- Floor of an 86 kg indoor robot; 300 a year; damp floors, hands reach underneath.
- Datum: centre; x sideways, y rearward. Underside 68 above floor. Skirt's inside radius: 255.
- Wheels: 170 × 50 at x ±200, axle 85 above floor, travel ±10; hubs reach x ±235, carriers (46 long) and leads x ±97.
- Screws to hold: casters M12 (±100, −180), (±100, 172); panel M6 (±55, 223); earth M6 (−7, 196).
- Power units M4: y196, x 18, 70, ±86, ±138; y192, x −73, −27; y134, x −190, −130.
- From front and rear: floor sensors M3, radius 240, 0°/±52°, ±14 tangentially; skirt M3 into rim, 0°/±30°.
- H7: shafts 12 (±147, ±48); post pins 2.5, radius 241.5, ±5.5 tangentially.
- M6 passing: posts, radius 245, 61° from front/rear; walls (±97, ±65), (±97, ±125); strap (0, ±166).
- Passing: cable bush 10 (76, 160); pipes 10 (62, 171), 20 (137, 122).

The robot is built up on this plate, so it should be stiff, heavy and flat. I choose mild steel, 8 mm thick and 510 mm across. It weighs about 10.8 kg and lies low, which helps the robot to stay upright.

Laser cutting gives outline and openings without tooling. The thickness makes loose nuts needless for most units: an M6 thread has 8 turns in it. It also leaves 2.5 mm above and below the M3 skirt screws in the rim.

Each wheel gets a well 180 mm long, 5 mm clear of the tyre at each end. A second opening, 54 mm long, crosses it and clears the 46 mm carrier by 4 mm each side. The corners have a 12 mm radius, and the narrowest rim outside a wheel well is about 11.5 mm.

The shaft and pin holes are reamed, because they set the directions of wheels and posts. The wells' lower edges are chamfered by 0.4 mm for the hands that reach there. The two pipes pass with 1.5 mm of clearance all round.

CAD program (build123d, mm):

```python
"""Base plate."""

from math import cos, radians, sin, tan
from build123d import *

def grid(x, y, at=(0, 0)):
    """Four points, mirrored both ways about at."""
    return [(at[0] + i * x, at[1] + j * y) for i in (-1, 1) for j in (-1, 1)]


def pair(x, at=(0, 0)):
    return [(at[0] - x, at[1]), (at[0] + x, at[1])]


BASE_R = 261
SKIN = 3  # wall of covers and shells
LINING_R = BASE_R - SKIN
PLATE_R = LINING_R - SKIN
SKIRT_SCREWS = (-30, 0, 30)
POST_ANGLE = 61
POST_ANGLES = (POST_ANGLE, 180 - POST_ANGLE, 180 + POST_ANGLE, -POST_ANGLE)
CLEAR = {3: 3.4, 4: 4.5, 5: 5.5, 6: 6.6, 8: 9}
COARSE_M6 = 7  # ISO 273 coarse, where a bolted frame meets a plate
PITCH = {3: 0.5, 4: 0.7, 5: 0.8, 6: 1, 8: 1.25, 10: 1.5, 12: 1.75}
PLATE_T = 8
EDGE_BREAK = 0.4  # round the wheel wells, where hands reach under the base plate
FRAME_SCREWS = [(x, y) for x in (-97, 97) for y in (-125, -65, 65, 125)]
POST_D = 20
POST_R = PLATE_R - POST_D / 2
POST_PIN = (2.5, 12)
POST_PINS = pair(5.5, (0, 3.5))
DRAIN_AT = (62, 171)
DRAIN_HOLE = 13
SPILL_AT = (137, 122)
SPILL_HOLE = 23
CASTER_X = 100
CASTER_Y = (-180, 172)
CASTER_STEM = 12
CASTERS = [(x, y) for x in (-CASTER_X, CASTER_X) for y in CASTER_Y]
WHEEL_WELL, AXLE_WELL = (168, 230, 180), (96, 239, 54)  # from x, to x, length
WELL_CORNER = 12
GUIDE_X = 147
GUIDE_Y = 48
GUIDE_D = 12
BATTERY = (170, 300, 115)
BATTERY_SCREWS = [(0, y * (BATTERY[1] / 2 + 16)) for y in (-1, 1)]
FUSE_BLOCK_AT = (-160, 134)
FUSE_BLOCK_HOLES = 30
EARTH_AT = (-7, 196)  # stud that bonds the frame to minus; the paint is masked round it
FLOOR_SENSOR_HOLES = 14
FLOOR_SENSOR_R = 240
FLOOR_SENSOR_ANGLE = 52
FLOOR_PASS_AT = (76, 160)
FLOOR_PASS_D = 10
CONTACTOR_AT = (-50, 192)
CONTACTOR_HOLES = 23
MAIN_FUSE_AT = (44, 196)
MAIN_FUSE_HOLES = 26
DIODES = pair(112, (0, 196))  # for the hand socket and for the dock contacts, so that neither is fed by the other or by the battery
PANEL_SCREWS = [(-55, 223), (55, 223)]
CUT = Mode.SUBTRACT


def outward(angle):
    return Vector(sin(radians(angle)), -cos(radians(angle)), 0)


def radial(angle, r, z, lean=0):
    """A plane that looks out from the robot's axis, with its y upward."""
    out = outward(angle)
    return Plane(out * r + Vector(0, 0, z), outward(angle + 90), out * cos(radians(lean)) + Vector(0, 0, sin(radians(lean))))


def outline(points, plane=Plane.XZ):
    with BuildSketch(plane) as shape:
        Polygon(*points, align=None)
    return shape.sketch


def holes(points, d, depth, plane=Plane.XY):
    """Plain holes that reach depth to both sides of the plane."""
    with Locations(*(plane.location * Pos(p) for p in points)):
        Cylinder(d / 2, 2 * depth, mode=CUT)


def blind_threads(places, m, depth):
    """Tapped holes into the faces that the places look out of; the drill goes three pitches further."""
    r, deeper = (m - PITCH[m]) / 2, depth + 3 * PITCH[m]
    with BuildPart() as hole:
        revolve(outline([(0, 1), (m / 2, 1), (m / 2, -depth), (r, -depth), (r, -deeper), (0, -deeper - r * tan(radians(31)))]))
    with Locations(*places):
        add(hole.part, mode=CUT)


POSTS = [tuple(outward(a) * POST_R)[:2] for a in POST_ANGLES]
POST_PIN_POINTS = [tuple(outward(a) * (POST_R - y) + outward(a + 90) * x)[:2] for a in POST_ANGLES for x, y in POST_PINS]
GUIDES = grid(GUIDE_X, GUIDE_Y)
FLOOR_ANGLES = [half + side * FLOOR_SENSOR_ANGLE for half in (0, 180) for side in (-1, 0, 1)]
FLOOR_SCREWS = [tuple(outward(a) * FLOOR_SENSOR_R + outward(a + 90) * x)[:2] for a in FLOOR_ANGLES for x, _ in pair(FLOOR_SENSOR_HOLES)]
POWER_SCREWS = pair(CONTACTOR_HOLES, CONTACTOR_AT) + pair(MAIN_FUSE_HOLES, MAIN_FUSE_AT) + pair(FUSE_BLOCK_HOLES, FUSE_BLOCK_AT) + [p for at in DIODES for p in pair(MAIN_FUSE_HOLES, at)]

with BuildPart() as plate:
    with BuildSketch():
        Circle(PLATE_R)
        for start, end, length in (WHEEL_WELL, AXLE_WELL):
            with Locations(*pair((start + end) / 2)):
                RectangleRounded(end - start, length, WELL_CORNER, mode=CUT)
    extrude(amount=PLATE_T)
    chamfer(plate.faces().sort_by(Axis.Z)[0].inner_wires().edges(), EDGE_BREAK)
    holes(CASTERS, CASTER_STEM, PLATE_T)  # M12
    holes(PANEL_SCREWS + [EARTH_AT], 6, PLATE_T)  # M6
    holes(POWER_SCREWS, 4, PLATE_T)  # M4
    holes(FLOOR_SCREWS, 3, PLATE_T)  # M3
    holes([FLOOR_PASS_AT], FLOOR_PASS_D, PLATE_T)
    holes(GUIDES, GUIDE_D, PLATE_T)  # H7
    holes(POST_PIN_POINTS, POST_PIN[0], PLATE_T)  # H7
    holes(FRAME_SCREWS, COARSE_M6, PLATE_T)
    holes(POSTS + BATTERY_SCREWS, CLEAR[6], PLATE_T)
    holes([DRAIN_AT], DRAIN_HOLE, PLATE_T)
    holes([SPILL_AT], SPILL_HOLE, PLATE_T)
    blind_threads([radial(half + a, PLATE_R, PLATE_T / 2) for half in (0, 180) for a in SKIRT_SCREWS], 3, 8)

result = plate.part
```
